The nozzle of a scarfing torch burns the skin off steel slabs at 400 °C. It must pass 2,600 Nm³/h of oxygen at 10 bar as a straight, fast jet, and keep a preheating flame round it; fuel and heating oxygen may mix only outside.

It seats on the torch head's flat face, 200 mm in diameter. In that face, from the centre, are the 50 mm oxygen bore, a water inlet and outlet opposite each other at a radius of 40 mm, a heating-oxygen hole at 63 mm and a fuel hole at 83 mm. A ring nut holds it: its lip begins 16 mm from the face, with 98 mm of radius behind it and 89.5 mm through it. Spatter and flame heat reach the front. Three machines a year need one each, and it must come off for replacement.

Copper spreads the flame's heat quickly to the water, and it can be turned and drilled.

The oxygen narrows from 50 mm to a 22 mm throat, which chokes at 1.04 kg/s, or 2,600 Nm³/h. It then widens to 32 mm. That area ratio of 2.1 nearly matches the 2.0 that fits 11 bar absolute expanding to air, so the jet leaves straight.

Three ring channels in the back face spread what single holes deliver. The water's is 12 mm wide and 26 mm deep, to reach close to the hot front. Four O-ring grooves, at radii of 30, 52, 73 and 92 mm, part the media from each other and from outside.

Heating oxygen and fuel leave by twelve 3 mm ports each. These lean in by 12° and 30°, so they meet about 29 mm ahead of their face and no mixture exists inside. A 16 mm rim of 97 mm radius goes under the nut's lip. The body ahead of it has 89 mm of radius, and a tapered snout carries the oxygen's mouth 38 mm beyond the ports.

The model, in build123d:

```python
"""Nozzle. Copper, water-cooled: the scarfing oxygen leaves by the middle; heating oxygen and fuel by two rings of ports, and mix outside."""

import math
from build123d import *

OXYGEN_BORE = 50
NOZZLE_LENGTH = 70
WATER_R, HEAT_R, FUEL_R, NOZZLE_SEALS = 40, 63, 83, (30, 52, 73, 92)  # ring channels and O-rings behind the nozzle
THROAT_D, MOUTH_D = 22, 32  # 2600 Nm3/h of oxygen at 10 bar, and 540 N of reaction


def polar(r, angle, centre=(0, 0)):
    return centre[0] + r * math.cos(math.radians(angle)), centre[1] + r * math.sin(math.radians(angle))


def wrapped(points):
    """The face inside a line drawn anticlockwise through corners (x, y) and round circles (x, y, r); a negative r is a hollow."""
    points = [(*p, 0)[:3] for p in points]
    runs = []
    for (x0, y0, r0), (x1, y1, r1) in zip(points, points[1:] + points[:1]):
        way = math.degrees(math.atan2(y1 - y0, x1 - x0) - math.asin((r1 - r0) / math.hypot(x1 - x0, y1 - y0)))
        runs.append((polar(r0, way - 90, (x0, y0)), polar(r1, way - 90, (x1, y1)), way))
    edges = []
    for (x, y, r), before, after in zip(points, runs[-1:] + runs, runs):
        if r:
            turn = (after[2] - before[2]) % 360 - 360 * (r < 0)
            edges.append(Edge.make_three_point_arc(before[1], polar(r, before[2] + turn / 2 - 90, (x, y)), after[0]))
        edges.append(Edge.make_line(after[0], after[1]))
    face = Face(Wire(edges))
    return face if face.normal_at().Z > 0 else -face


def outline(edge, holes=(), windows=()):
    """A flat sketch: its edge (points for wrapped, or a radius), less round holes (x, y, d) and windows."""
    with BuildSketch() as sketch:
        if isinstance(edge, list):
            add(wrapped(edge))
        else:
            Circle(edge)
        cuts = [Face(Wire.make_circle(d / 2, Plane((x, y, 0)))) for x, y, d in holes] + [wrapped(w) for w in windows]
        if cuts:
            add(cuts, mode=Mode.SUBTRACT)
    return sketch.sketch


def half_section(points):
    """The section (r, z) of a turned piece; (r, z, c) has a chamfer c."""
    cut = []
    for before, point, after in zip(points[-1:] + points, points, points[1:] + points[:1]):
        corner = Vector(point[:2])
        cut += [tuple(corner + (Vector(p[:2]) - corner).normalized() * point[2])[:2] for p in (before, after)] if len(point) > 2 else [point]
    return Plane.XZ * Face(Wire.make_polygon(cut))


def boss(origin, normal, d, length, mode=Mode.ADD):
    extrude(Face(Wire.make_circle(d / 2, Plane(origin, z_dir=normal))), length, dir=normal, mode=mode)


GROOVE = (4, 2.3)
WATER_CHANNEL = (12, 26)


def slant_hole(start, end, d):
    """A drilling through two points, run on past both."""
    way = (end - start).normalized()
    boss(start - way * d / 2, way, d, (end - start).length + d, Mode.SUBTRACT)


NOZZLE_RIM, NOZZLE_FACE, THROAT_Z, GAS_CHANNEL = 16, 32, (30, 36), (10, 6)
NOZZLE_RINGS = [(r, *GROOVE) for r in NOZZLE_SEALS] + [(HEAT_R, *GAS_CHANNEL), (FUEL_R, *GAS_CHANNEL), (WATER_R, *WATER_CHANNEL)]
PORTS = [(Vector(*polar(r - (NOZZLE_FACE - GAS_CHANNEL[1]) * math.tan(math.radians(lean)), angle), NOZZLE_FACE), Vector(*polar(r, angle), GAS_CHANNEL[1]))
         for r, lean in ((HEAT_R, 12), (FUEL_R, 30)) for angle in range(15, 360, 30)]

with BuildPart() as part:
    revolve(half_section([(OXYGEN_BORE / 2, 0), (97, 0, 1), (97, NOZZLE_RIM), (89, NOZZLE_RIM), (89, NOZZLE_FACE), (51, NOZZLE_FACE), (32, NOZZLE_LENGTH),
                          (MOUTH_D / 2, NOZZLE_LENGTH), (THROAT_D / 2, THROAT_Z[1]), (THROAT_D / 2, THROAT_Z[0])]), Axis.Z)
    for r, width, depth in NOZZLE_RINGS:
        extrude(outline(r + width / 2, [(0, 0, 2 * r - width)]), depth, mode=Mode.SUBTRACT)
    for port in PORTS:
        slant_hole(*port, 3)

result = part.part
```
